This part carries the rear hinge of a hi-hat pedal and gives the player's heel a place to rest. It is screwed down on a 1.9 mm base plate whose top lies 4.9 mm above the floor. The plate is about 57 mm wide near the hinge, narrows towards the rear, ends 52 mm behind the hinge axis and has 20 mm corner radii. Two M4 screws come up through it, 30 mm behind the axis and 24 mm apart, reaching 8 mm above the plate.

The hinge axis is 7.6 mm above the plate. An 8 mm pin turns in two pressed bushes, 10 mm outside and 5 mm long in their bore, with 0.8 mm collars. The footboard straddles them with inner faces 37.8 mm apart; along its own length it reaches 9 mm behind the axis, and its notch ends 9.5 mm ahead. Its top is 9.5 mm above the axis, and at rest it slopes up 19.8 degrees to the front, which brings its rear edge 11 mm behind the axis. A stamp puts 300 N on the hinge. Shoes, sweat and grit are normal; 8,000 a year.

A foot rest with a hinge lug and hidden screws is one die casting at this volume, and aluminium A380 keeps it light. The body is 66 mm wide and round behind, so it covers the plate's end. A 36 mm tongue runs forward between the footboard's knuckles, leaving room for the bush collars.

The underside is hollow, with a 3.5 mm roof and side walls of about the same. It is pocketed over the plate, and its skirt stops 1 mm off the floor. In the tongue the walls thicken to 6 mm, enough for the 5 mm bushes. Each bush takes 150 N on 5 x 8 mm, under 4 MPa. Round the 10 mm bore the metal is thinnest, about 2 mm, under one tread groove.

Two bosses, 9 to 10 mm across, stand on the plate and take the M4 screws in holes 10 mm deep. Draft is 1.5 degrees outside. The hinge bore and screw holes are machined after casting. Six cross grooves, 1.1 mm deep, give the shoe grip.

The part in FreeCAD (millimetres):

```python
"""Heel plate. The origin is on the floor, 250 mm ahead of the hinge axis; y points forward, z up."""

import math

import FreeCAD as App
import Part
from FreeCAD import Vector

AL_DRAFT = 1.5
PAD_T, PLATE_T, FLOOR_GAP = 3, 1.9, 1  # rubber pad under the base plate, base plate, gap between skirt and floor
PLATE_TOP = PAD_T + PLATE_T
PLATE_ENDS = ((27, -302), (39, 0))
HEEL_SCREWS = [(x, -280) for x in (-12, 12)]
HINGE_Y = -250
HINGE_Z = 12.5
HINGE_BUSH_D, HINGE_BUSH_L = 10, 6
HEEL_W = 66
HEEL_TOP = 20.5
HEEL_Y = -283
HEEL_FRONT = -262.5
TONGUE_W = 36
TONGUE_R = 8
SKIN = 3.5
TREAD_PITCH = 8.5
GROOVE_W = 2
GROOVE_DEPTH = 1.1

UP = Vector(0, 0, 1)


def prism(points, direction):
    points = [Vector(*p) for p in points]
    return Part.Face(Part.makePolygon(points + points[:1])).extrude(direction)


def mirrored(shape):
    return shape.mirror(Vector(0, 0, 0), Vector(1, 0, 0))


def plate_space(grow, height, taper):
    """Room for the base plate, from the middle of the hollow forward."""
    (w0, y0), (w1, y1) = PLATE_ENDS
    slope = (w1 - w0) / (y1 - y0)
    lean = math.hypot(1, slope)
    w = w0 + slope * (HEEL_Y - y0)
    bottom = w + grow * lean
    top = w + (grow - height * math.tan(math.radians(taper))) * lean
    z0, z1 = FLOOR_GAP, FLOOR_GAP + height
    side = prism(
        [(-HEEL_W, HEEL_Y, z0), (bottom, HEEL_Y, z0), (top, HEEL_Y, z1), (-HEEL_W, HEEL_Y, z1)],
        Vector(w1 - w0, y1 - y0, 0),
    )
    return side.common(mirrored(side))


def heel_slab(width, front):
    """Round behind, square in front."""
    r = width / 2
    a, b = Vector(-r, front, HEEL_TOP), Vector(-r, HEEL_Y, HEEL_TOP)
    c, d = Vector(r, HEEL_Y, HEEL_TOP), Vector(r, front, HEEL_TOP)
    outline = Part.Wire(
        [
            Part.LineSegment(a, b).toShape(),
            Part.Arc(b, Vector(0, HEEL_Y - r, HEEL_TOP), c).toShape(),
            Part.LineSegment(c, d).toShape(),
            Part.LineSegment(d, a).toShape(),
        ]
    )
    return Part.Face(outline).extrude(Vector(0, 0, -GROOVE_DEPTH))


def heel_body(width, front, tongue, height, taper):
    """Round behind, square in front, with a tongue; all sides drafted."""
    r = width / 2
    tongue_w, tongue_front = tongue
    t = tongue_w / 2
    inset = height * math.tan(math.radians(taper))
    z0, z1 = FLOOR_GAP, FLOOR_GAP + height

    back = Part.makeCone(r, r - inset, height, Vector(0, HEEL_Y, z0), UP, 180)
    back = back.rotated(Vector(0, HEEL_Y, z0), UP, 180)
    sides = prism(
        [(-r, HEEL_Y, z0), (r, HEEL_Y, z0), (r - inset, HEEL_Y, z1), (inset - r, HEEL_Y, z1)],
        Vector(0, tongue_front - HEEL_Y, 0),
    )
    ends = prism(
        [(-r, HEEL_Y, z0), (-r, tongue_front, z0), (-r, tongue_front - inset, z1), (-r, HEEL_Y, z1)],
        Vector(width, 0, 0),
    )
    body = sides.common(ends).fuse(back)

    # corners beside the tongue
    x_out, y_out = r + 1, tongue_front + 1
    beside = prism(
        [(t, front, z0), (x_out, front, z0), (x_out, front, z1), (t - inset, front, z1)],
        Vector(0, y_out - front, 0),
    )
    ahead = prism(
        [(t, front, z0), (t, y_out, z0), (t, y_out, z1), (t, front - inset, z1)],
        Vector(x_out - t, 0, 0),
    )
    corner = Part.makeCone(0, inset, height, Vector(t, front, z0), UP, 90)
    corner = corner.rotated(Vector(t, front, z0), UP, 180)
    notch = beside.multiFuse([ahead, corner])
    return body.cut(notch).cut(mirrored(notch)).removeSplitter()


def edges_at(shape, z):
    return [e for e in shape.Edges if all(abs(v.Z - z) < 1e-4 for v in e.Vertexes)]


machined = True

height, nose = HEEL_TOP - FLOOR_GAP, HINGE_Y + TONGUE_R
heel = heel_body(HEEL_W, HEEL_FRONT, (TONGUE_W, nose), height, AL_DRAFT)
nose_edge = max(edges_at(heel, HEEL_TOP), key=lambda e: e.CenterOfMass.y)
heel = heel.makeFillet(TONGUE_R - 1, [nose_edge])
heel = heel.makeFillet(3, [e for e in edges_at(heel, HEEL_TOP) if e.CenterOfMass.y < HEEL_FRONT - 2])

heel = heel.cut(plate_space(0.6, PLATE_TOP - FLOOR_GAP, 3))

# hollow underside
hollow = heel_body(
    HEEL_W - 7, HEEL_FRONT - 3.5, (TONGUE_W - 2 * HINGE_BUSH_L, nose - 5), height - SKIN, 2
)
for x, y in HEEL_SCREWS:
    hollow = hollow.cut(Part.makeCone(4.5, 5, height, Vector(x, y, PLATE_TOP)))
hollow = hollow.makeFillet(1, edges_at(hollow, HEEL_TOP - SKIN))
heel = heel.cut(hollow)

# tread
grooves = []
for i in range(6):
    y = HEEL_Y + TREAD_PITCH + 1 + (i - 2.5) * TREAD_PITCH
    corner = Vector(-HEEL_W / 2, y - GROOVE_W / 2, HEEL_TOP - GROOVE_DEPTH)
    groove = Part.makeBox(HEEL_W, GROOVE_W, GROOVE_DEPTH, corner)
    grooves.append(groove.common(heel_slab(TONGUE_W + 1, nose)))
border = heel_slab(TONGUE_W + 3, HEEL_FRONT).cut(heel_slab(TONGUE_W + 3 - 2 * GROOVE_W, nose))
heel = heel.cut(border.multiFuse(grooves).removeSplitter())

if machined:
    for x, y in HEEL_SCREWS:
        heel = heel.cut(Part.makeCylinder(2, 10, Vector(x, y, PLATE_TOP)))
    hinge = Part.makeCylinder(
        HINGE_BUSH_D / 2, HEEL_W, Vector(-HEEL_W / 2, HINGE_Y, HINGE_Z), Vector(1, 0, 0)
    )
    heel = heel.cut(hinge)

result = heel.removeSplitter()
Part.show(result)
```
